- Payload deck and hinged lid of a small robot.
- Datum: the robot's centre, at the height of the deck's underside; distances across, then ahead or behind.
- Payload: 2 kg of instruments, M4 screws on a 50.8 mm grid, at least ten places free.
- Radio: 160 x 91 mm case, taped on. Its leads go down into the robot.
- Front supports: M4-tapped posts at ±50.8, 58 ahead, with thumb screws from above.
- Handle: M4 at ±50.8, 98 ahead; 86 N when carried.
- Hinge ears below: M3 screws from underneath at ±77.5 and ±90, 133.5 behind. The axis is 13.75 mm down.
- The lid opens 90° and then rests on a panel whose back face is 147.25 behind. On that face, 61.5 mm down at ±72, are a fuse holder and a socket, 13.8 mm across. The main switch is there too, 68.5 mm down at 12, with a nut 16.2 mm across its corners.
- Robot's width: 361 mm.
- 100 a year.

A flat plate is enough. The payload's 20 N over the 191 mm between posts and hinge gives about 2 MPa in 3 mm aluminium, and the handle's 86 N, 40 mm ahead of the posts, about 8 MPa.

The plate is 304.8 mm each way, with 127 mm radii in front. Fifteen 4.5 mm holes lie on the grid. The radio sits at the rear and covers three, and its serial plug overhangs a fourth, so eleven stay free. A 20 mm hole beside it takes a grommet for the leads.

When the lid stands open, its tail hangs down behind the panel. At full width it would reach 58 mm below the closed deck's underside and strike the fuse holder, whose top is at 54.6 mm. The rear corners are therefore stepped back, and only the middle keeps its full length. There it clears the main switch's nut, whose top is at 60.4 mm, by 2 mm.

The hinge screws' holes are drilled and tapped M3 in the plate, so nothing stands up under the payload. The rest is cut by laser, and the deck is powder coated.

The model, in CadQuery:

```python
"""Top deck."""

import cadquery as cq

INCH = 25.4
PLATE = 3
CLEAR = {3: 3.4, 4: 4.5, 5: 5.5, 6: 6.6, 8: 9}  # ISO 273 clearance holes
EDGE_R = 2
SIDES = (-1, 1)
LID_Y = 133.5
LOOM_HOLE = 20
DECK_W, DECK_R = 12 * INCH, 5 * INCH
DECK_SHOULDER_Y, DECK_STEP_Y, DECK_STEP = 4 * INCH, 6.25 * INCH, 0.75 * INCH
GRID, GRID_HOLE, CENTRE_HOLE, SMALL_HOLE = 2 * INCH, 4.5, 6.5, 3.2
GRID_HOLES = [(i * GRID, (j - 0.5) * GRID) for i in range(-2, 3) for j in range(3)]
SPARE_HOLES = [(-2 * GRID, -63.5), (2 * GRID, -63.5), (0, -2 * GRID), (-116, 55.5), (-116, 118.5)]
SMALL_HOLES = [(s * x, y) for s in SIDES for x, y in ((139.5, 63.5), (139.5, 32), (37, -24.5), (16, -113))]
DECK_GROMMET_AT = (99, 105)  # for the radio's leads
POST_X = GRID
POST_Y = -58
HANDLE_SPAN = 4 * INCH
HANDLE_Y = -98
LID_SCREW_X = (77.5, 90)


def mirrored(half):
    """A whole outline from its right half."""
    return half + [(-x, y) for x, y in reversed(half)]


LID_SCREWS = mirrored([(x, LID_Y) for x in LID_SCREW_X])
DECK_POSTS = mirrored([(POST_X, POST_Y)])
HANDLE_SCREWS = mirrored([(HANDLE_SPAN / 2, HANDLE_Y)])
DECK_TAPS = {3: LID_SCREWS}

step_x = DECK_W / 2 - (DECK_STEP_Y - DECK_SHOULDER_Y)
back = [(DECK_W / 2, DECK_SHOULDER_Y), (step_x, DECK_STEP_Y), (step_x - DECK_STEP, DECK_STEP_Y), (step_x - 2 * DECK_STEP, DECK_STEP_Y + DECK_STEP)]
deck = (
    cq.Workplane("XY")
    .polyline(mirrored([(DECK_W / 2, -DECK_R), *back]))
    .close()
    .extrude(PLATE)
    .edges("|Z and (not <Y)")
    .fillet(EDGE_R)
    .edges("|Z and <Y")
    .fillet(DECK_R)
)
for d, places in ((GRID_HOLE, GRID_HOLES + SPARE_HOLES), (CENTRE_HOLE, [(0, 0)]), (SMALL_HOLE, SMALL_HOLES), (CLEAR[4], DECK_POSTS + HANDLE_SCREWS),
                  (LOOM_HOLE, [DECK_GROMMET_AT]), *DECK_TAPS.items()):
    deck = deck.cut(cq.Workplane("XY").pushPoints(places).circle(d / 2).extrude(PLATE))

result = deck
```
